This small cover hides a screw head at the end of a drone's shoulder shaft. The screw has to be reached for service, so the cover must come out again undamaged and go back.

It sits in a round recess in an anodised aluminium cap: 19.0 mm in diameter and 3.5 mm deep, open outward. In the middle of the recess floor stands a button-head screw, 7.6 mm across and 2.2 mm high. The cover should finish about level with the cap's rim. There is no load except vibration, and it is used outdoors in dry weather.

Each craft has four, so 480 a year.

The cover has to stay in under vibration and still come out. I make it a close sliding fit, held by a dab of silicone, with a groove for a blade to lift it by.

It is turned from 6061 and anodised like the cap around it. The seating band is 18.9 mm in diameter, 0.05 mm clear all round, with a small lead-in. Above it a groove 0.7 mm wide runs under the face. The face is only 16.6 mm across, so a ring 1.2 mm wide stays open for the blade to reach the groove.

A hollow 9 mm across and 2.5 mm deep clears the screw head by 0.7 mm at the side and 0.3 mm above. The total height of 3.6 mm leaves the face 0.1 mm proud.

The model, in CadQuery:

```python
"""Cap plug."""

import cadquery as cq

CAP_PLUG = [(4.5, 0), (9.2, 0), (9.45, 0.5), (9.45, 2), (7.3, 2), (7.3, 2.7), (8.3, 2.7), (8.3, 3.3), (8, 3.6), (0, 3.6), (0, 2.5), (4.5, 2.5)]  # grooved for a pry blade

result = (
    cq.Workplane("XZ")
    .polyline(CAP_PLUG)
    .close()
    .revolve(360, (0, 0, 0), (0, 1, 0))
)
```
